- Pull rod of an oil cylinder that balances a robot's arm.
- Distances run from the pin at the cylinder's closed end. The far pin moves between 584 and 844 mm.
- An eye with an M24 x 1.5 thread, 26 mm usable, ends 75 mm short of the far pin.
- A piston 34 mm long, threaded M24 x 1.5 right through, must stay between 111 and 438 mm. Its mouth, 25 mm wide and 3 mm deep, closes on an O-ring 21.5 x 2 in the relief of the rod's thread.
- The head's seals and guide are for a 36 mm rod. The wiper's lip ends at 487 mm.
- Oil pulls with 47 kN in hard use and 61 kN when the bursting disc opens. There is no thrust.
- Must be held by a spanner while the eye is tightened.
- Outdoor-like dust and water; 1,000 a year.

Length comes first. With the pins closest, the piston must clear the closed end: 584 - 75 - 111 - 34 = 364 mm at most. I make the rod 362 mm between its shoulders. Fully drawn out, the piston is then still about 30 mm short of the head, which leaves room for overtravel.

Each end has a 26 mm M24 x 1.5 thread. Tightened with 300 N m it is preloaded to about 70 kN, more than the 61 kN at burst, so the joints stay shut. The thread's relief, 21.75 mm across, then carries 188 MPa, which is easy for 42CrMo4. At the piston the relief also seats the O-ring that keeps oil out of the thread: the mouth leaves its 2 mm cord 1.6 mm, a squeeze of nearly a fifth.

The rod is turned, then ground and chromed for the seals and the weather. Spanner flats on the running surface would cut the seals. They lie on a 14 mm neck of 34 mm diameter at the eye's end, 30 mm across. The neck begins near 495 mm when the rod is fully in, so it never enters the wiper.

The model, in FreeCAD:

```python
"""Balancer rod. z = 0 is its shoulder at the piston, and z runs toward the eye."""

import FreeCAD as App
import Part
from FreeCAD import Vector

ROD_D = 36
ROD_THREAD = (24, 1.5, 26)
ROD_LONG = 362
ROD_NECK = (34, 14)
ROD_FLATS = 30


def solid_of(profile):
    """The (r, z) profile revolved about z."""
    points = [(0, profile[0][1]), *profile, (0, profile[-1][1])]
    wire = Part.makePolygon([Vector(r, 0, z) for r, z in [*points, points[0]]])
    return Part.Face(wire).revolve(Vector(0, 0, 0), Vector(0, 0, 1), 360)


def stud_profile(d, pitch, long, start, way=1):
    """A male thread from its shoulder outward, with a relief and a chamfer."""
    core = d / 2 - 0.75 * pitch
    return [(r, start + way * z) for r, z in ((core, 0), (core, 2 * pitch), (d / 2, 2 * pitch), (d / 2, long - pitch), (d / 2 - pitch, long))]


def spanner_flats(across, z, long):
    return [Part.makeBox(3, 50, long, Vector(x, -25, z - long / 2)) for x in (across / 2, -across / 2 - 3)]


ROD_R, ROD_NECK_Z = ROD_D / 2 - 0.03, ROD_LONG - ROD_NECK[1]  # the flats lie on a neck, which the seals pass and which stays outside the wiper
ROD_PROFILE = [*stud_profile(*ROD_THREAD, 0, -1)[::-1], (ROD_R - 1, 0), (ROD_R, 3),
               (ROD_R, ROD_NECK_Z - 3), (ROD_NECK[0] / 2, ROD_NECK_Z), (ROD_NECK[0] / 2, ROD_LONG), *stud_profile(*ROD_THREAD, ROD_LONG)]
ROD_CUTS = spanner_flats(ROD_FLATS, ROD_LONG, 2 * ROD_NECK[1])

result = solid_of(ROD_PROFILE).cut(ROD_CUTS)
Part.show(result)
```
